In a home robot's camera ball a small microphone listens through the plastic front, close to motors whose noise it should not pick up. This piece holds it: the microphone is 4 mm in diameter and 1.5 mm thick, with its port in front and two soldered wires on its back, and the front offers a round socket 6.3 mm wide and 2.7 mm deep, with a 1 mm sound hole in the middle of its floor. Sound must reach the microphone only through that hole, no tool or glue should be needed, and 40,000 are wanted a year.

Holding, sealing and damping all call for a soft piece, so the boot is a silicone cup.

Its outside is 6.4 mm, 0.1 mm more than the socket, and its bore is 3.8 mm, 0.2 mm less than the microphone. Both fits grip by squeeze alone and close the path round the sides. The wall between them is 1.3 mm of silicone, so the microphone nowhere touches the hard front.

A 1 mm floor lies between microphone and socket, and damps in that direction too. The hole through it is 1.6 mm wide, so it still clears the 1 mm sound hole if the boot sits 0.3 mm off centre.

The cup is 2.7 mm high, flush with the socket. The microphone then lies 0.2 mm below the rim, with its back open for the two wires. With no undercut, the boot pulls straight off its moulding core.

The model, in FreeCAD:

```python
"""Microphone boot."""

import FreeCAD as App
import Part
from FreeCAD import Vector

MIC_PORT_D = 1
BOOT_D = 6.4
BOOT_H = 2.7
BOOT_FLOOR = 1
MIC_D = 4


def bore(diameter, depth):
    """A straight hole down from the top of the boot."""
    return Part.makeCylinder(diameter / 2, depth, Vector(0, 0, BOOT_H - depth))


boot = Part.makeCylinder(BOOT_D / 2, BOOT_H)
boot = boot.cut(bore(MIC_D - 0.2, BOOT_H - BOOT_FLOOR))
boot = boot.cut(bore(MIC_PORT_D + 0.6, BOOT_H))

result = boot
Part.show(result)
```
